This piece insulates the rear end of a stepper motor's stator, shapes its coils and carries a circuit board. From the stack's end face and axis, with the leads at +y, eight 7 mm poles stand 45° apart with slots between them out to radius 26.7 mm. Pole shoes from radius 18 to 20 mm leave 2.3 mm openings for the winding needle. A 0.25 mm film lines each slot, its inner face at radius 26.43 mm; it stands 0.5 mm out of the stack, save for a 4 mm wide notch at the slot's back, which reaches 0.3 mm below the end face. Each coil needs radii 20.2 to 25 mm, in five rows of 0.96 mm wire, and rises 4.5 mm; connecting wires run round at radius 26.8 mm, up to 4.8 mm high. The 0.8 mm board lies 6.2 mm up, with 2.3 mm wide notches reaching radius 20.25 mm at 45, 135, 180 and 315° clockwise from +y. Four 1.7 mm leads enter at +y and run under it, their undersides 4.5 mm up. A metal hub fills radius 18.4 mm at the foot, 18.7 mm at the board. An insulating cup stands on the piece's rim, 1 mm up, its wall between radii 27.55 and 28.15 mm. Expect winding tension, copper near 95 °C on a bracket and near 130 °C with no heat sink, and 40,000 pieces a year.

Wire tension at up to 130 °C asks for a stiff plastic, and this many small walls ask for a mould: glass-filled nylon, PA6-GF30, all drawn along the axis.

A 1 mm plate covers the pole ends, with 0.7 mm radii where the wire bends over. On each pole an inner wall and an outer post leave a 4.8 mm window, exactly five rows of wire. The inner walls lean outward to radius 19.1 mm at the top, clear of the hub.

The posts narrow outward, so that connecting wires can hook round them. The one at +y stops at 4.2 mm, 0.3 mm under the leads. A tongue in each slot, 3 mm deep, centres the piece, and a 5 mm guide above it keeps the connecting wires out of the slot.

The walls are 6.2 mm high and hold the board 1.7 mm above the coils. Four lugs pass its uneven notches and are heat-staked to 3.4 mm wide heads.

CAD program (CadQuery, mm):

```python
"""Rear insulator."""

import math
import cadquery as cq

FRAME = 60
BORE_D, POLES, POLE_W = 36, 8, 7
SHOE_R, YOKE_R, OPENING_W = 20, 26.7, 2.3  # the stator's bore, poles and slots, which the plate follows
DRAFT_MOULD = 0.5
PLATE_T, PLATE_R, PLATE_RS = 1, 0.7, (18.7, 27.9)
WINDOW = (20.2, 25)  # along the pole, between the two walls that keep a coil's end
REAR_WALL_H = 6.2
WALL_WS, WALL_TOP_R = (10, 5), 19.1  # the inner wall's width at root and top; it leans away from the bell's hub
POST_WS, POST_T, POST_CHEEK, LEAD_POST_H = (6.4, 3.4), 1.2, 0.5, 4.2  # the outer post, which the wire hooks round; the leads pass over the top one
TONGUE_W = 3.2
TONGUE_RS = (25.3, 26.3)
TONGUE_H = 3
GUIDE_T, GUIDE_H = 0.9, 5  # on each rear tongue a guide keeps the crossovers out of the needle's way
LUG_POLES, LUG_R, LUG_W, LUG_T = (1, 3, 4, 7), 19.2, 2, 0.9  # unevenly placed, so that the ring goes on one way only
STAKE_W, STAKE_T, STAKE_H = 3.4, 1.6, 0.5  # a lug's head, heat-staked over the ring
RING_T = 0.8


def slope(degrees):
    return math.tan(math.radians(degrees))


PITCH = 360 / POLES
AT_POLES = [PITCH * i for i in range(POLES)]
AT_SLOTS = [PITCH * (i + 0.5) for i in range(POLES)]


def around(part, angles):
    """Copies of a part, turned about z."""
    return cq.Workplane("XY").newObject([part.rotate((0, 0, 0), (0, 0, 1), a).val() for a in angles])


def winding_slot(high):
    """A winding slot about +y, between two poles."""
    half = 180 / POLES
    flank = lambda y: y * slope(half) - POLE_W / 2 / math.cos(math.radians(half))
    near, far = SHOE_R, FRAME / 2
    return (
        cq.Workplane("XY")
        .polyline([(flank(near), near), (flank(far), far), (-flank(far), far), (-flank(near), near)])
        .close()
        .extrude(high)
        .intersect(cq.Workplane("XY").circle(YOKE_R).extrude(high))
    )


def across(width, near, far, z=0):
    return cq.Workplane("XY", origin=(0, (near + far) / 2, z)).rect(width, far - near)


def inner_wall(high):
    """Stands on the shoe of the pole at +y."""
    root, top = WALL_WS[0] / 2, WALL_WS[1] / 2
    back = lambda x: (SHOE_R - x * math.sin(math.radians(PITCH / 2))) / math.cos(math.radians(PITCH / 2))
    side = [(root + 1, BORE_D / 2 - 1), (root + 1, back(root + 1)), ((back(0) - WINDOW[0]) / slope(PITCH / 2), WINDOW[0])]
    shoe = (
        cq.Workplane("XY")
        .polyline(side + [(-x, y) for x, y in side[::-1]])
        .close()
        .extrude(high, taper=DRAFT_MOULD)
    )
    bore = (
        cq.Workplane("XZ")
        .polyline([(0, 0), (PLATE_RS[0], 0), (PLATE_RS[0], PLATE_T), (WALL_TOP_R, high), (0, high)])
        .close()
        .revolve(360, (0, 0, 0), (0, 1, 0))
    )
    side = [(root, 0), (root, PLATE_T), (top, high)]
    return (
        cq.Workplane("XZ")
        .polyline(side + [(-x, z) for x, z in side[::-1]])
        .close()
        .extrude(-YOKE_R)
        .intersect(shoe)
        .cut(bore)
    )


def outer_post(high):
    side = [(POST_WS[0] / 2, WINDOW[1]), (POST_WS[0] / 2, WINDOW[1] + POST_CHEEK), (POST_WS[1] / 2, WINDOW[1] + POST_T)]
    return (
        cq.Workplane("XY")
        .polyline(side + [(-x, y) for x, y in side[::-1]])
        .close()
        .extrude(high, taper=DRAFT_MOULD)
    )


def end_insulator(wall_h, top_post_h):
    """The plate that covers one end of the poles, a wall and a post on each pole, and a tongue in each slot."""
    plate = (
        cq.Workplane("XY")
        .circle(PLATE_RS[1])
        .circle(PLATE_RS[0])
        .extrude(PLATE_T)
        .cut(around(winding_slot(PLATE_T), AT_SLOTS))
        .cut(around(across(OPENING_W, BORE_D / 2, SHOE_R + 1).extrude(PLATE_T), AT_SLOTS))
    )
    plate = (
        plate.faces(">Z")
        .edges("%LINE")
        .filter(lambda e: e.Center().Length > SHOE_R + 3)
        .fillet(PLATE_R)  # the wire bends over these edges
    )
    tongue = across(TONGUE_W, *TONGUE_RS).extrude(TONGUE_H, taper=1.5).mirror("XY")
    return (
        plate.union(around(inner_wall(wall_h), AT_POLES))
        .union(around(outer_post(wall_h), AT_POLES[1:]))
        .union(outer_post(top_post_h))
        .union(around(across(TONGUE_W, TONGUE_RS[0], YOKE_R + 0.5).extrude(PLATE_T), AT_SLOTS))
        .union(around(tongue, AT_SLOTS))
    )


staked = True  # drawn with the board on and the heads formed; False gives the lugs as moulded, long and straight, for the mould

long = RING_T + STAKE_W * STAKE_T * STAKE_H / (LUG_W * LUG_T)
lug = across(LUG_W, LUG_R, LUG_R + LUG_T, REAR_WALL_H).extrude(RING_T if staked else long)
if staked:
    lug = lug.union(across(STAKE_W, LUG_R, LUG_R + STAKE_T, REAR_WALL_H + RING_T).extrude(STAKE_H))

guide = across(TONGUE_W, TONGUE_RS[0], TONGUE_RS[0] + GUIDE_T).extrude(GUIDE_H, taper=DRAFT_MOULD)
insulator = (
    end_insulator(REAR_WALL_H, LEAD_POST_H)
    .union(around(guide, AT_SLOTS))
    .union(around(lug, [-PITCH * pole for pole in LUG_POLES]))
)

result = insulator
```
